Front layer of a laboratory instrument's keypad. It dresses the painted console round 26 rubber keys and a display. Positions are in mm from the middle of the console's face, x right and y up.
- Console face: 252 × 102 mm, flat.
- Keys: 10 × 9 mm with 2 mm corners, standing 1.5 mm proud of the console.
- Number block: x 57, 71, 85 at y 28, 14, 0, −14.
- Arrow keys: (30, 6), (18, 18), (6, 6), (18, −6).
- Bottom row, y −30: x −75, −57, −39, −21, 4, 18, 32, 57, 71, 85.
- Display: 75 × 40 mm, centred at (−48, 5), flush with the console in a 76 × 41 mm opening.
- Keys must move freely and still be felt above the surface.
- Wiped with damp cloths. 40 a year.

Forty a year don't pay for a punching die, so the film is laser-cut from PET, which stands wiping. It sticks to the console with its own adhesive.

At 0.5 mm thick it leaves the keys 1 mm proud, so a finger still finds them. Every key window is 0.3 mm larger all round, 10.6 × 9.6 mm, and the key doesn't rub. Between neighbours in a row that leaves a web of 3.4 mm, wide enough to stick down.

The display window goes the other way. At 75 × 40 mm it is smaller than the console's opening and hides the 0.5 mm gap round the glass.

The outline of 205 × 86 mm leaves at least 8 mm beyond the outermost keys and stays well inside the console's face. Its corners are rounded by 3 mm, since a sharp corner is where a film starts to peel.

CAD program (CadQuery, mm):

```python
"""Keypad film."""

import math
import cadquery as cq


def polar(radius, angle, centre=(0, 0)):
    return centre[0] + radius * math.cos(math.radians(angle)), centre[1] + radius * math.sin(math.radians(angle))


KEYPAD_SIZE = (205, 86)
DISPLAY = (-48, 5)
DISPLAY_SIZE = (75, 40)
KEYS = [*[(x, y) for x in (57, 71, 85) for y in (28, 14, 0, -14)], *[polar(12, a, (18, 6)) for a in (0, 90, 180, 270)], *[(x, -30) for x in (-75, -57, -39, -21, 4, 18, 32, 57, 71, 85)]]
KEY_W = 10
KEY_H = 9


def rounded_plates(points, size, radius):
    """Film-thick rectangles with rounded corners, centred on the points."""
    return (
        cq.Workplane("XY")
        .pushPoints(points)
        .box(size[0], size[1], 0.5, centered=(True, True, False))
        .edges("|Z")
        .fillet(radius)
    )


def key_plates(play):
    return rounded_plates(KEYS, (KEY_W + 2 * play, KEY_H + 2 * play), 2 + play)


result = (
    rounded_plates([(0, 0)], KEYPAD_SIZE, 3)
    .cut(key_plates(0.3))
    .cut(rounded_plates([DISPLAY], DISPLAY_SIZE, 2))
)
```
